This piece holds an underwater lamp and lets the crew tilt it by hand, from 20° to 60° below level.

Datum: the middle of the lamp's front face; z forward along its axis, y up, x to the right as you face the lens.

- Lamp: aluminium cylinder, 28 mm across, about 0.1 kg. It can be gripped from z = −17 to −52 mm.
- Tilt axis: along x, through z = −46 mm.
- Bracket: a 3.2 mm plate whose inner face stands at x = 17.8 mm. It has a 9.4 mm hole on the tilt axis and a curved slot, 3.6 mm wide, at 8.5 mm radius. The slot's ends are the tilt limits for a stop lying straight behind the axis.
- An M4 screw comes through the hole from outside, with a washer on the plate; its tip reaches x = 14.9 mm.
- Beyond x = 16 mm, stay within 21 mm of the tilt axis.
- Must stay put under 5 N at the lens.
- 50 a year, in water.

The ring lies square to the pivot and its stop, so a mould would need slides. At 50 a year I sinter them as one piece in PA12.

A slit ring, 24 mm long with a 3.5 mm wall, grips the lamp from z = −28 to −52 mm. Two ears under it, 12 mm long, take one tapping screw that closes the 1.5 mm slit.

On the right a 22 mm pad bears flat on the bracket. A 9 mm stub turns in the bracket's hole with 0.4 mm play. It is 2.8 mm long, shorter than the 3.2 mm plate, so the M4 screw clamps the plate between washer and pad and holds the tilt by friction. At the lens, 46 mm away, 5 N ask for only 0.23 N m.

The screw runs in a heat-set insert, in a 5 mm hole down the stub; a thread in nylon would wear with each adjustment. A 3 mm peg, 8.5 mm behind the stub, runs in the slot and ends the travel.

The part in CadQuery (millimetres):

```python
"""Right lamp collar."""

import cadquery as cq

INNER_X = 187
LAMP_D = 28
LAMP_X = 166
COLLAR_W = 12
COLLAR_WALL = 3.5
PINCH_HEAD = 4.5
PINCH_TAIL = 9
LAMP_COLLAR_Z = -40
LAMP_COLLAR_W = 24
LAMP_PIVOT_Z = -46
LAMP_PAD_D = 22
LAMP_ARM_T = 3.2
TRUNNION_D = 9
LAMP_PEG = (8.5, 3)
LAMP_PAD_X, TRUNNION_L = INNER_X - LAMP_X - LAMP_ARM_T, LAMP_ARM_T - 0.4


def collar(d, z, width=COLLAR_W):
    """A slit collar round the lamp, with two ears below it."""
    outer_r = d / 2 + COLLAR_WALL
    ring = cq.Workplane("XY", origin=(0, 0, z)).circle(outer_r).extrude(width / 2, both=True)
    ears = (
        cq.Workplane("XY", origin=(-PINCH_HEAD, -outer_r - 7, z - COLLAR_W / 2))
        .box(PINCH_HEAD + PINCH_TAIL, outer_r + 7 - d / 4, COLLAR_W, centered=False)
        .edges("|Z")
        .fillet(1.5)
    )
    slit = cq.Workplane("XY", origin=(0, -(outer_r + 8) / 2, z)).box(1.5, outer_r + 8, width)
    # Where the screw of a slit collar bears.
    bearing = cq.Workplane("YZ", origin=(-PINCH_HEAD, -outer_r - 3, z))
    screw = bearing.circle(2.3 / 2).extrude(PINCH_HEAD + PINCH_TAIL)
    cbore = bearing.circle(3.2 / 2).extrude(PINCH_HEAD)
    return ring.union(ears).cut(slit).cut(screw).cut(cbore)


face = cq.Workplane("YZ", origin=(LAMP_PAD_X, 0, LAMP_PIVOT_Z))
pad = face.circle(LAMP_PAD_D / 2).extrude(LAMP_D / 2 - 1 - LAMP_PAD_X)
trunnion = face.circle(TRUNNION_D / 2).extrude(TRUNNION_L)
peg = face.center(0, -LAMP_PEG[0]).circle(LAMP_PEG[1] / 2).extrude(TRUNNION_L)

bore = cq.Workplane("XY", origin=(0, 0, LAMP_COLLAR_Z)).circle(LAMP_D / 2).extrude(40, both=True)
# for a heat-set insert 6 long; the hole opens into the lamp's bore after 6.6
pivot_hole = (
    cq.Workplane("YZ", origin=(LAMP_PAD_X + TRUNNION_L, 0, LAMP_PIVOT_Z))
    .circle(5 / 2)
    .extrude(-8)
)

result = (
    collar(LAMP_D, LAMP_COLLAR_Z, width=LAMP_COLLAR_W)
    .union(pad)
    .union(trunnion)
    .union(peg)
    .cut(bore)
    .cut(pivot_hole)
)
```
